- Closes the front half of a packaging machine's table below its plate, and carries the front bearings of the two shafts on which the lid swings.
- Datum: underside and centre of the table plate, which is 990 × 560 mm with 16 mm corners. The outer face is flush with the plate's edge. A rear piece takes over at mid-depth.
- Shafts: 25 mm, 113 mm to each side, 77 mm below the datum. Each bearing unit sits inside on two M10 screws, level and 99 mm apart. Its housing can shift 3 mm any way for levelling.
- Table ribs, 60 mm deep, butt against the inside at 42, 182 and 300 mm to each side, bearers at 416 mm.
- Load: about 0.4 kN per bearing, an estimate still to be tested.
- A cam of 51 mm radius on one shaft must be hidden. The cabinet's top is 140 mm below the datum; its neck, which stands between this part and the cam, rises to 116 mm below the datum.
- Damp, salt and meat juice; wiped daily.
- 600 a year.

The part has to follow the plate's edge round two corners and hold two bearings in line. One strip of 3 mm stainless steel 304 does both. It is laser-cut, so all holes come from one cut, and folded twice into a U, 990 mm across with 280 mm sides. The bends have 16 mm outer radius, like the plate's corners, so no step collects dirt.

It is 128 mm high. That reaches 77 + 51 mm down, to the lowest point of the cam, and leaves 12 mm above the cabinet. A housing set as low as it goes, 3 mm on its screws and 0.5 mm with them, lets the cam hang 3.5 mm below the edge. The cabinet's neck rises 128 − 116 = 12 mm above the edge, so it still hides the cam.

The screw holes are 11 mm for M10, and the shaft holes 33 mm. A housing may shift 3 mm on its screws, and their play in their holes can add 0.5 mm. The sheet stands (33 − 25)/2 = 4 mm off the 25 mm shaft, which leaves 4 − 3.5 = 0.5 mm to run free. Holes of 31 mm, for the 3 mm alone, would let the shaft touch the sheet at the full shift, and would be 0.5 mm short with the play.

The bearing load lies mostly in the plane of the sheet. As a housing can shift on its screws, only their grip holds it. At a friction of 0.1 that takes 400/0.1/2 = 2000 N per screw; 15 N·m on an M10 nut gives about 15/(0.2 × 0.010) = 7500 N. Should a housing slip until the screws bear on their holes, they press on 2 × 10 × 3 mm, so 400/60 = 7 MPa.

The load acts 17.5 mm inside the middle of the sheet, and tilts it with 400 × 17.5 = 7000 N·mm. The ribs on both sides of each bearing hold the sheet, but end 17 mm above the shaft; below them it bends by itself. Of the 130 mm width of a housing, the holes leave 130 − 33 − 2 × 11 = 75 mm at the shaft's height. That gives 7000/(75 × 3²/6) = 62 MPa, and 304 yields at about 200 MPa.

The part in OpenSCAD (millimetres):

```openscad
// Front skirt. z = 0 is its lower edge; the underside of the table plate is at z = 128.

$fn = 96;

TABLE_W = 990;
TABLE_D = 560;
TABLE_Z = 795;
TABLE_H = 133;
TABLE_R = 16;
PLATE_T = 5;
SKIRT_T = 3;
SKIRT_Z = TABLE_Z - TABLE_H;
SHAFT_X = 113;
SHAFT_Z = TABLE_Z - 82;
SHAFT_D = 25;
FLANGE_BOLTS = 99;
FLANGE_FLOAT = 3;  // each housing shifts that far on its M10 screws, to level the lid
SHAFT_PLAY = 1;  // beyond that, all round: 0.5 for the screws' play in their holes and 0.5 to run free
CLEARANCE_M10 = 11;  // ISO 273
BOTH = [-1, 1];
eps = 0.1;

x = TABLE_W / 2;
y = -TABLE_D / 2;
z = SHAFT_Z - SKIRT_Z;

// The front half of the table's outline, moved in by inset and run on past the rear by extra.
module outline(inset = 0, extra = 0) {
    hull() {
        for (s = BOTH)
            translate([s * (x - TABLE_R), y + TABLE_R])
                circle(r = TABLE_R - inset);
        translate([-x + inset, -1])
            square([2 * (x - inset), 1 + extra]);
    }
}

// A hole to the rear through the front wall.
module drill(diameter, px) {
    translate([px, y - eps, z])
        rotate([-90, 0, 0])
            cylinder(d = diameter, h = SKIRT_T + 2 * eps);
}

difference() {
    linear_extrude(TABLE_H - PLATE_T)
        difference() {
            outline();
            outline(SKIRT_T, eps);
        }

    for (s = BOTH) {
        drill(SHAFT_D + 2 * (FLANGE_FLOAT + SHAFT_PLAY), s * SHAFT_X);
        for (b = BOTH)
            drill(CLEARANCE_M10, s * SHAFT_X + b * FLANGE_BOLTS / 2);  // UCFL205
    }
}
```
